- Job: one of two blades on a drone's rotor that turns anticlockwise, seen from above.
- Datum: rotor axis. The blade pivots 24 mm from it on a steel bush, 7.95 mm outside, parallel to the axis.
- Hub: a gap of 6.2 mm, which also holds two 0.5 mm plastic washers, 18 mm across, and a spring that works at 0.7 mm.
- The blade swings up to 92 degrees each way for folding, and pulls itself straight in flight.
- The next rotors' axes are 736 mm away, at nearly the same height, with rotors of the same size.
- Below the blade runs the arm. On most of these rotors the sleeve of its folding joint reaches in to 309 mm from the axis, with its top 9.5 mm below the middle of the blade's root. On all of them the collar at the arm's motor end, 122 mm from the axis, has its top 13.75 mm below that middle.
- Thrust: 25 N a blade in hover at 3,100 rpm, 39 N at most. Top speed 4,200 rpm.
- Rain, spray and sun.
- No laminating at the works.
- 3,000 a year.

Long blades need the least power, so the tip goes out to a radius of 345.5 mm. That leaves 45 mm to the next disc. The trailing edge passes 6.5 mm above the arm's sleeve, as drawn, and only about 4 mm above the collar at the motor, where the blade is steepest.

With no laminating, the blade is moulded in glass-filled polyamide. It weighs about 38 g, centred 156 mm from the axis, and pulls with 1.1 kN at 4,200 rpm. The root is an eye 20 mm wide and 4.5 mm thick, which fills the hub's gap beside washers and spring. Next to its 8.15 mm hole it has 53 mm², so the pull gives 21 MPa. Bending near the root is the open point and is to be tested.

The inner part moves slowest, so it is steepest and widest: 20 degrees and 43 mm wide in plan about a third of the way out. The tip has 10 degrees and 18 mm. Thickness falls from 4.5 to 1.6 mm, which keeps mass away from the tip.

The edges are at least 1 mm thick, so that they fill. The tool parts along the twisted chord and is gated at the root.

The part in CadQuery (millimetres):

```python
"""Rotor blade CCW. The origin is on the pivot's axis, midway through the root's thickness; x runs outward and z up, so the rotor's axis is at x = -24."""

import math
import cadquery as cq

ROTOR_D = 691
PIVOT_R = 24
PIVOT_D = 8
ROOT_R = 10
BLADE_T = 4.5
BLADE_FROM = 11.5
BLADE_SECTIONS = [  # evenly spaced from root to tip: leading edge, trailing edge, thickness, edge land, pitch angle
    (9, -9, 4.2, 3, 0), (13, -15, 4.5, 1.5, 14), (17.5, -23, 4.4, 1, 20), (18.5, -24.5, 4.1, 1, 20), (18, -24, 3.7, 1, 17.5), (16.5, -22.5, 3.3, 1, 15),
    (15, -20.5, 3, 1, 13.5), (13.5, -18.5, 2.6, 1, 12.5), (11.5, -16.5, 2.2, 1, 11.5), (9.5, -14, 1.9, 1, 11), (7, -11, 1.6, 1, 10)]
BLADE_STATIONS = [(BLADE_FROM + k * (ROTOR_D / 2 - PIVOT_R - BLADE_FROM) / (len(BLADE_SECTIONS) - 1), *section) for k, section in enumerate(BLADE_SECTIONS)]


def tan(degrees):
    return math.tan(math.radians(degrees))


def aerofoil(x, lead, trail, thickness, land, pitch):
    """A flat-bottomed section that leads toward +y."""
    upper = 0.5 + 0.35 * min(pitch / 6, 1) * (land < 2)
    sides = []
    for sign, share in ((1, upper), (-1, 1 - upper)):
        points = []
        for along, full in ((0, 0), (0.04, 0.45), (0.14, 0.82), (0.32, 1), (0.55, 0.85), (0.8, 0.45), (1, 0)):
            y = lead + (trail - lead) * along
            points.append(cq.Vector(x, y, y * tan(pitch) + sign * (land / 2 + share * full * (thickness - land))))
        sides.append(points)
    top, bottom = sides
    return cq.Wire.assembleEdges([
        cq.Edge.makeSpline(top),
        cq.Edge.makeLine(top[-1], bottom[-1]),
        cq.Edge.makeSpline(bottom[::-1]),
        cq.Edge.makeLine(bottom[0], top[0]),
    ])


blade = cq.Workplane(obj=cq.Solid.makeLoft([aerofoil(*station) for station in BLADE_STATIONS]))

root = (
    cq.Workplane("XY")
    .moveTo(0, -ROOT_R)
    .lineTo(BLADE_FROM + 2, -ROOT_R)
    .lineTo(BLADE_FROM + 2, ROOT_R)
    .lineTo(0, ROOT_R)
    .threePointArc((-ROOT_R, 0), (0, -ROOT_R))
    .close()
    .extrude(BLADE_T / 2, both=True)
    .faces(">Z")
    .workplane(origin=(0, 0, 0))
    .hole(PIVOT_D + 0.15)
)

result = blade.union(root)
```
